Close the back of a benchtop robot's base and carry its rear connections. The base is 620 wide and 140 mm high, and its top edge is bent to a 3 mm outside radius. Measure x from the middle, seen from the front, and z up from the base's lower edge.

- Fixing: M3 threads in the flanges behind, at x = ±95 and ±280, z = 14 and 126.
- Fan, inside: 80 mm square, 76 mm bore, at (190, 70), M4 screws on a 71.5 mm square. Fingers must not reach it.
- Mains inlet, from outside: body 27 × 47 mm at (100, 67), M3 screws 20 mm to either side.
- Air filter, outside: 14 mm spigot passing inward at (-265, 95), M3 screws 22 mm to either side.
- Computer sockets, inside: a row 102 wide and 7 mm high at (-150, 39).
- Protective earth, inside: a lead with an M4 ring terminal, at (250, 90).

Inlet and filter must come off from outside, with no nut to hold. The panel is opened for service and takes the push of plugs. Indoor use; 300 a year.

One flat sheet does the whole job: DC01, 1.5 mm thick, laser-cut and powder-coated. At 620 × 137 mm it stops 3 mm short of the deck, where the base's bend begins, so it lies flat on the flanges. Eight 3.4 mm holes take its screws.

The fan's grille is cut straight into the sheet: nine slots 5 mm wide at a pitch of 8 mm, each as long as the 76 mm circle allows. A finger can't pass, and about 61% of the fan's bore stays open (2,760 of 4,540 mm²).

The inlet has a 28 × 48 mm cut-out, 0.5 mm clear all round. The filter's spigot passes a 16 mm hole. Beside both are 4.2 mm holes for M3 clinch nuts, so their screws go in from outside. The sockets share one window of 124 × 24 mm, which leaves room for the plugs' shells.

The earth lead goes on an M4 stud, welded to the inner face at (250, 90) before coating and masked, so that the terminal meets bare metal. The stud is a bought part and isn't in the model; the panel mustn't carry the mains inlet without it.

The model, in CadQuery:

```python
"""Rear panel. z = 0 lies 45 mm below the base's lower edge, so every z here is 45 more than in the brief; y = 0 is the inner face."""

import math
import cadquery as cq

BOTH = (-1, 1)
CLEAR = {3: 3.4, 4: 4.5, 5: 5.5, 6: 6.6, 8: 9.0, 14: 15.5}
CLINCH = {3: (4.2, 6.3, 1.5), 4: (5.4, 7.9, 2)}  # self-clinching nuts: hole, body, height
SHELL_T = 1.5
BASE_W, BASE_Z, DECK_Z = 620, 45, 185
REAR_SCREWS_X, REAR_SCREWS_Z = (-280, -95, 95, 280), (BASE_Z + 14, DECK_Z - 14)
COMPUTER = (-150, 272)
FAN_AT = (190, 115)
FAN_PITCH = 71.5
INLET_AT, INLET_CUTOUT, INLET_SCREW_X = (100, 112), (28, 48), 20  # IEC 60320 C14
FILTER_AT, FILTER_SCREW_X, FILTER_HOLE = (-265, 140), 22, 16
PORT_WINDOW_Z, PORT_WINDOW = 84, (124, 24)


def patch(size, radius, at):
    """A plate as thick as the panel, with rounded corners, centred on a point (x, z)."""
    return (
        cq.Workplane("XZ")
        .moveTo(*at)
        .rect(*size)
        .extrude(-SHELL_T)
        .edges("|Y")
        .fillet(radius)
    )


def square(pitch, u=0, v=0):
    return [(u + i * pitch / 2, v + j * pitch / 2) for i in BOTH for j in BOTH]


top = DECK_Z - 2 * SHELL_T
panel = (
    patch((BASE_W, top - BASE_Z), 2, (0, (BASE_Z + top) / 2))
    .cut(patch(INLET_CUTOUT, 1, INLET_AT))
    .cut(patch(PORT_WINDOW, 3, (COMPUTER[0], PORT_WINDOW_Z)))
)

for k in range(-4, 5):
    panel = (
        panel.pushPoints([(FAN_AT[0], FAN_AT[1] + 8 * k)])
        .slot2D(round(2 * math.sqrt(38 ** 2 - (8 * k) ** 2)), 5)
        .cutBlind(-SHELL_T)
    )

panel = (
    panel.pushPoints([FILTER_AT])
    .hole(FILTER_HOLE)
    .pushPoints([(x, z) for x in REAR_SCREWS_X for z in REAR_SCREWS_Z])
    .hole(CLEAR[3])
    .pushPoints(square(FAN_PITCH, *FAN_AT))
    .hole(CLEAR[4])
)
for (x, z), reach in ((INLET_AT, INLET_SCREW_X), (FILTER_AT, FILTER_SCREW_X)):
    panel = panel.pushPoints([(x + i * reach, z) for i in BOTH]).hole(CLINCH[3][0])

result = panel
```
